Six of these bring the winding ends of a linear motor out of its cast resin head, to where the supply cores are soldered on. Distances run sideways from the winding's middle plane, and heights from the head's lower edge.

- Circuit board inside the head: 1.6 mm thick, underside 12.8 mm up, with a 1.7 mm plated hole 8.7 mm out. The pin is soldered there.
- Coils: reach 7.0 mm out, up to 10.8 mm high. Keep at least 0.5 mm away.
- Head's side face: 11.8 mm out. The connection is made beyond it, 4.5 mm up.
- Supply core: 1.1 mm bare end, wound twice round the pin at 1.2 mm pitch.
- Bay wall: 23.8 mm out.
- Current: 9.2 A crest continuously, 56 A for half a second.
- 1,800 a year.

A single piece of round copper wire does the job: one leg goes up into the board, the other out through the head's side. It is bent once and tinned for soldering.

The wire is 1.4 mm thick, an easy fit in the 1.7 mm hole. At 9.2 A crest it carries 6.5 A effective over 1.54 mm², or 4.2 A/mm². Its upright leg passes the coils with 1.0 mm to spare and ends 0.3 mm above the board.

Two turns of the supply core take up 2 × 1.2 + 1.1 = 3.5 mm, so the outer leg stands 5 mm out of the head. That leaves 7 mm to the bay wall. The bend has a 2.5 mm centre-line radius and ends 0.6 mm inside the resin, so the part that is wound is straight.

The model, in FreeCAD:

```python
"""Terminal pin. Outward is -x and up is +z.

The origin is the corner where the legs' centre lines would meet: 8.7 mm out from
the winding's middle plane and 4.5 mm above the head's lower edge.
"""

import math

import FreeCAD as App
import Part
from FreeCAD import Vector

TAIL_TOP = 14.7
PIN_D = 1.4
PIN_R = 2.5
PIN_X = -8.7
PIN_Z = 4.5
PIN_TIP = -16.8

top = Vector(0, 0, TAIL_TOP - PIN_Z)
bend_start = Vector(0, 0, PIN_R)
bend_mid = Vector(-PIN_R * (1 - math.sqrt(0.5)), 0, PIN_R * (1 - math.sqrt(0.5)))
bend_end = Vector(-PIN_R, 0, 0)
tip = Vector(PIN_TIP - PIN_X, 0, 0)

path = Part.Wire([
    Part.LineSegment(top, bend_start).toShape(),
    Part.Arc(bend_start, bend_mid, bend_end).toShape(),
    Part.LineSegment(bend_end, tip).toShape(),
])
profile = Part.Wire(Part.makeCircle(PIN_D / 2, top, Vector(0, 0, -1)))
pin = path.makePipeShell([profile], True, False)

result = pin
Part.show(result)
```
